- **Purpose:** the handle by which a hot crucible lid is lifted with a single tong tip, up to 5 mm thick. The lid must hang level.
- **Mating part:** a quartz glass lid with a low central mound, 14 mm across. Take the mound's crest as datum. The handle meets the lid on a flat plane 0.5 mm above the crest, over a neck of about 9 x 4 mm, centred on the lid's axis.
- **Room:** up to 20 mm above the crest.
- **Forces:** 0.14 N when lifting; 50 N straight down from a thumb, cold and brief, with at least twice the strength in hand.
- **Surroundings:** up to 1100 °C, 1000 °C in long runs, then room air. Nothing may burn off or shed.
- **Quantity:** 3,000 a year, from a glass shop with lathes and torches and no moulds.

A closed loop lets one tip pass through, and it puts the lifting point on the axis above the lid's weight. It is quartz glass, the same as the lid, so the two fuse without adhesive and expand alike.

The eye is 6.5 mm, which gives a 5 mm tip 1.5 mm of play in all. The rod is 4 mm: 50 N bends the loop with 50 x 5.25 / π = 84 N·mm, about 19 MPa at the inside of the curve, against a strength of 48. A 3 mm rod would see about 37 MPa and lose the factor of two.

Hot rod is wound once round a graphite pin on the glass lathe and its ends are fused in the flame. The curve is too tight for plain bending.

The loop is 14.5 mm outside. Its foot ends flat, 5.75 mm below the eye's centre, with its share of an R1 fillet so that the joint has no notch. The top stands 13.5 mm above the crest.

CAD program (FreeCAD, mm):

```python
"""Ring. Origin: the middle of the eye."""

import math

import FreeCAD as App
import Part
from FreeCAD import Vector

WALL = 2  # of cup and lid
FOOT_D = 14  # the mound that carries the ring
FOOT_H = 1.5
FOOT_R = ((FOOT_D / 2) ** 2 + FOOT_H**2) / (2 * FOOT_H)  # of the mound's sphere
ROD_D = 4
EYE_D = 6.5
RING_D = EYE_D + 2 * ROD_D
MELT = 1  # the ring settles this far as it is fused on, and that glass flows out as the fillet
WELD_R = 1
RING_Z = WALL + FOOT_H + RING_D / 2 - MELT  # centre, over the lid's seat
NECK_Z = WALL + FOOT_H + WELD_R / 2  # the weld's waist, where ring and lid meet flat


def fused_half():
    """The +y half of the lid's mound and ring as one, after the weld has flowed."""
    foot_angle = math.degrees(math.acos(FOOT_D / 2 / FOOT_R))
    foot = Part.makeSphere(
        FOOT_R, Vector(0, 0, WALL + FOOT_H - FOOT_R), Vector(0, 0, 1), foot_angle, 90, 180
    )

    inner = Vector(0, 0, RING_Z + EYE_D / 2)
    side = Vector(0, ROD_D / 2, RING_Z + (EYE_D + ROD_D) / 2)
    outer = Vector(0, 0, RING_Z + RING_D / 2)
    rod = Part.Wire([
        Part.Arc(inner, side, outer).toShape(),
        Part.LineSegment(outer, inner).toShape(),
    ])
    eye = Part.Face(rod).revolve(Vector(0, 0, RING_Z), Vector(0, 1, 0), 360)

    half = foot.fuse(eye).removeSplitter()
    # the only edge off the middle plane between the mound's rim and the neck
    weld = [
        e for e in half.Edges
        if e.CenterOfMass.y > 0.1 and WALL + 0.1 < e.CenterOfMass.z < NECK_Z
    ]
    return half.makeFillet(WELD_R, weld)  # the weld has no notch


below_neck = Part.makeBox(2 * FOOT_D, 2 * FOOT_D, NECK_Z, Vector(-FOOT_D, -FOOT_D, 0))
half_ring = fused_half().cut(below_neck)
ring = half_ring.fuse(half_ring.mirror(Vector(0, 0, 0), Vector(0, 1, 0))).removeSplitter()

result = ring.translated(Vector(0, 0, -RING_Z))
Part.show(result)
```
